Air at up to 6.5 bar on either side drives this piston 7.2 mm up and down in a gripper's cylinder. With its foot resting on the cylinder's floor as datum, the 45 mm bore begins at height 18.5, below which the room is only 42 mm wide; the roof is at 31.5 and a fixed 21 mm boss, bored 14 mm, hangs down to 22.5 as the upper stop. A 13.94 mm rod, which does the guiding, ends at height 12.5 and takes an M6 × 20 cap screw from below, sealed by an 8 × 1.5 O-ring. Between piston and roof stands a spring, 34 mm outside and 27 inside, 28.5 long as fitted and pressing with 207 to 336 N. The bore seal is a 2.62 mm X-ring, and 1,000 are needed a year.

The spring needs 28.5 mm under a roof at 31.5, so its seat lies only 3 mm above the foot, while the seal has to run above 18.5. A deep cup does both. I make it from 7075-T6, which keeps the moving mass down. Land, seal groove and rod seat are turned in one chucking so that they run true; the spring pocket is milled.

The skirt is 40 mm and clears the lower room by 1 mm a side. The land is 44.8 mm, so only the seal touches the bore. Its groove is 40.5 mm in diameter, which squeezes the X-ring by about 14%.

The pocket is 36.5 mm wide, and a 26 mm collar centres the spring. The hub ends at 15.3 mm, exactly 7.2 under the boss. The screw's head is sunk 6.5 mm into the foot. The foot touches the floor only on its 18 mm hub, so air reaches most of the underside at the start.

CAD program (build123d, mm):

```python
"""Piston."""

from build123d import *

EDGE = 0.3  # broken edges and lead-ins
LIFT = 7.2  # travel of the piston
BORE_D, ROD_D = 45, 14
PISTON_PLAY = 0.2  # the stem guides the piston, and only its seal touches the bore
BOSS_Z = 7.5
COLLAR_D, COLLAR_H, COLLAR_CHAMFER = 26, 2.5, 0.5  # centres the spring
RING_DEPTH = 1.2
CAP_H = 18
CAP_FLOOR = 3
PISTON_D, SKIRT_D, HUB_D = BORE_D - PISTON_PLAY, 40, 18
FOOT_H, SPRING_FLOOR, LAND_Z, RIM_Z = 0.5, 3, 18.8, 24
PISTON_GROOVE_D, PISTON_GROOVE_W = 40.5, 3.15
PISTON_SEAL_Z = (LAND_Z + RIM_Z) / 2
STEM_SEAT_Z, SCREW_SEAT_Z, SCREW_SINK_D, SCREW_HOLE = 12.5, 6.5, 11, 6.6  # the screw catches its thread while the spring is free
STEM_RING_ROOM = 11
SPRING_ROOM_D = 36.5
HOUSING_AT = CAP_H
HUB_Z = HOUSING_AT + BOSS_Z - LIFT - CAP_FLOOR
FAR = 80  # a cut that goes through everything
OUTWARD = (Align.MIN, Align.CENTER)

r, collar = PISTON_D / 2, SPRING_FLOOR + COLLAR_H
with BuildPart() as piston:
    # A cup with the spring's pocket round its hub
    with BuildSketch(Plane.XZ):
        Polygon((SCREW_SINK_D / 2, 0), (HUB_D / 2, 0), (HUB_D / 2, FOOT_H), (SKIRT_D / 2 - EDGE, FOOT_H), (SKIRT_D / 2, FOOT_H + EDGE),
                (SKIRT_D / 2, LAND_Z), (r, LAND_Z), (r, RIM_Z - EDGE), (r - EDGE, RIM_Z),
                (SPRING_ROOM_D / 2 + EDGE, RIM_Z), (SPRING_ROOM_D / 2, RIM_Z - EDGE), (SPRING_ROOM_D / 2, SPRING_FLOOR),
                (COLLAR_D / 2, SPRING_FLOOR), (COLLAR_D / 2, collar - COLLAR_CHAMFER), (COLLAR_D / 2 - COLLAR_CHAMFER, collar),
                (HUB_D / 2, collar), (HUB_D / 2, HUB_Z),
                (ROD_D / 2 + EDGE, HUB_Z), (ROD_D / 2, HUB_Z - EDGE), (ROD_D / 2, STEM_SEAT_Z), (STEM_RING_ROOM / 2, STEM_SEAT_Z),
                (STEM_RING_ROOM / 2, STEM_SEAT_Z - RING_DEPTH), (SCREW_HOLE / 2, STEM_SEAT_Z - RING_DEPTH),
                (SCREW_HOLE / 2, SCREW_SEAT_Z), (SCREW_SINK_D / 2, SCREW_SEAT_Z), align=None)
        # Seal groove
        with Locations((PISTON_GROOVE_D / 2, PISTON_SEAL_Z)):
            Rectangle(FAR, PISTON_GROOVE_W, align=OUTWARD, mode=Mode.SUBTRACT)
    revolve(axis=Axis.Z)

result = piston.part
```
